Last gear of a toy's drive. It turns the leg shaft through a slipping clutch, so that a held leg cannot stall the motor. x runs along the shaft.

- Driving pinion: PA6, 10 teeth, module 0.4, 20°, profile shift +0.3, teeth at full thickness. Axes 9.15 mm apart; ratio 3.6 to 1.
- Clutch half: PA6, its face at x = 8.8, with a spigot 3.8 mm across and 1.7 mm long on which the gear turns and slides.
- That face has six pockets with 35° flanks, 0.5 mm deep, running from the spigot out past its 6.8 mm rim.
- A coil spring, 3.2 mm across, pushes toward the clutch half with 2 N from x = 5.8.
- The shaft, 2.3 mm over its corners, passes through without touching.
- Torque 9.5 mN m at slip, at 75 rpm, greased.
- 100,000 a year.

The ratio asks for 36 teeth. Their profile shift is −0.3, to match the pinion's +0.3. The pinion gives up no tooth thickness, so this gear is thinned by 0.09 mm for all the backlash.

Both neighbours are PA6, so I mould the gear in acetal, a pair that runs well with a little grease. At slip the teeth carry 9.5 / 7.2 = 1.3 N, little for a face 2 mm wide.

Six ramps stand on the clutch side between 4.6 and 6.6 mm diameter. They are shorter than the pockets at both ends, so nothing there can hold them off their seat. A 3.9 mm bore, 1.9 mm deep, runs on the spigot and lets the gear lift 0.5 mm when the ramps ride over. On the other side a 5.6 mm hub, 1 mm long, seats the spring. Teeth and ramps lie in the same half of the mould, so they stay true to each other.

The part in FreeCAD (millimetres):

```python
"""Output gear. z runs along the shaft, as x does in the brief; z = 0 is at x = 6.8, where the hub meets the toothed disc."""

import math
import FreeCAD as App
import Part
from FreeCAD import Vector

DRAFT = 0.8  # on ribs and posts
PLAY = 0.2  # in moulded pivots, on diameter and endwise
GEAR_PLAY = 0.1  # on diameter, in the greased bearings of the gear train
LEAD_IN = 0.3
CRANK_ANGLE = -45  # turns the ramps to meet the clutch half's pockets, as drawn
MODULE, PRESSURE_ANGLE, BACKLASH, OUTPUT_BACKLASH, DEDENDUM = 0.4, 20, 0.06, 0.09, 1.35
OUTPUT_TEETH = 36
SHIFT = 0.3
LEAD = math.pi * MODULE
OUTPUT_T = 2
OUTPUT_HUB_D, OUTPUT_HUB_L = 5.6, 1  # the clutch spring's seat
SHAFT_AF = 2
SHAFT_D = SHAFT_AF / math.cos(math.radians(30))
CLUTCH_D, CLUTCH_ID, CLUTCH_TEETH, CLUTCH_DEPTH, CLUTCH_RAMP, CLUTCH_LAND = 6.8, 4.6, 6, 0.5, 35, 0.3  # ramps in degrees from the face
SPIGOT_D, SPIGOT_L = 3.8, 1.7  # of the clutch half: the output gear turns and lifts on it


def post(d, tip, root, draft=DRAFT):
    """A round post or hole of that diameter at its tip, which thickens toward its root."""
    way = root - tip
    if not draft:
        return Part.makeCylinder(d / 2, way.Length, tip, way)
    return Part.makeCone(d / 2, d / 2 + way.Length * math.tan(math.radians(draft)), way.Length, tip, way)


def bore(d, mouth, end, reach=1):
    """A straight hole with a lead-in; what cuts it stands out of the mouth by reach."""
    way, r = end - mouth, d / 2
    along = Vector(way).normalize()
    outside = Part.makeCylinder(r + LEAD_IN, reach, mouth - along * reach, along)
    lead_in = Part.makeCone(r + LEAD_IN, r, LEAD_IN, mouth, along)
    hole = Part.makeCylinder(r, way.Length - LEAD_IN, mouth + along * LEAD_IN, along)
    return hole.multiFuse([lead_in, outside])


def gear_outline(teeth, shift=0.0, thinned=BACKLASH, first=0.0):
    """Involute teeth, the first at that angle."""
    pressure, pitch = math.radians(PRESSURE_ANGLE), MODULE * teeth / 2
    base, tip, root = pitch * math.cos(pressure), pitch + MODULE * (1 + shift), pitch - MODULE * (DEDENDUM - shift)
    middle = (base + tip) / 2

    def flank(r, tooth, way):
        roll = math.acos(min(base / r, 1))
        half = (LEAD / 2 + 2 * shift * MODULE * math.tan(pressure) - thinned) / (2 * pitch) + math.tan(pressure) - pressure - math.tan(roll) + roll
        angle = math.radians(first) + 2 * math.pi * tooth / teeth + way * half
        return Vector(r * math.cos(angle), r * math.sin(angle), 0)

    outline = []
    for k in range(teeth):
        outline += [
            Part.LineSegment(flank(root, k, -1), flank(base, k, -1)),
            Part.Arc(*[flank(r, k, -1) for r in (base, middle, tip)]),
            Part.LineSegment(flank(tip, k, -1), flank(tip, k, 1)),
            Part.Arc(*[flank(r, k, 1) for r in (tip, middle, base)]),
            Part.LineSegment(flank(base, k, 1), flank(root, k, 1)),
            Part.LineSegment(flank(root, k, 1), flank(root, k + 1, -1)),
        ]
    return Part.Face(Part.Wire([curve.toShape() for curve in outline]))


def face_teeth(inner, outer, angle=0, z=0):
    """The ramps that let the clutch slip, in a ring between two diameters, standing at that height."""
    land = CLUTCH_LAND / 2
    half = CLUTCH_DEPTH / math.tan(math.radians(CLUTCH_RAMP)) + land
    x = inner / 2 - 0.3
    profile = Part.makePolygon([
        Vector(x, -half, 0),
        Vector(x, half, 0),
        Vector(x, land, CLUTCH_DEPTH),
        Vector(x, -land, CLUTCH_DEPTH),
        Vector(x, -half, 0),
    ])
    tooth = Part.Face(profile).extrude(Vector((outer - inner) / 2 + 0.5, 0, 0))
    low = Vector(0, 0, -CLUTCH_DEPTH)
    ring = Part.makeCylinder(outer / 2, 3 * CLUTCH_DEPTH, low).cut(Part.makeCylinder(inner / 2, 3 * CLUTCH_DEPTH, low))
    ring.rotate(Vector(0, 0, 0), Vector(0, 0, 1), 180)  # keeps the seams clear of the tooth
    tooth = tooth.common(ring)
    tooth.translate(Vector(0, 0, z))
    return [tooth.rotated(Vector(0, 0, 0), Vector(0, 0, 1), angle + k * 360 / CLUTCH_TEETH) for k in range(CLUTCH_TEETH)]


gear = gear_outline(OUTPUT_TEETH, -SHIFT, OUTPUT_BACKLASH).extrude(Vector(0, 0, OUTPUT_T))
hub = post(OUTPUT_HUB_D, Vector(0, 0, -OUTPUT_HUB_L), Vector(0, 0, 0))
ramps = face_teeth(CLUTCH_ID, CLUTCH_D - PLAY, CRANK_ANGLE, OUTPUT_T)
gear = gear.multiFuse([hub] + ramps).removeSplitter()
gear = gear.cut(bore(SPIGOT_D + GEAR_PLAY, Vector(0, 0, OUTPUT_T), Vector(0, 0, OUTPUT_T - SPIGOT_L - PLAY)))
gear = gear.cut(post(SHAFT_D + PLAY, Vector(0, 0, -OUTPUT_HUB_L), Vector(0, 0, OUTPUT_T), 0))

result = gear.removeSplitter()
Part.show(result)
```
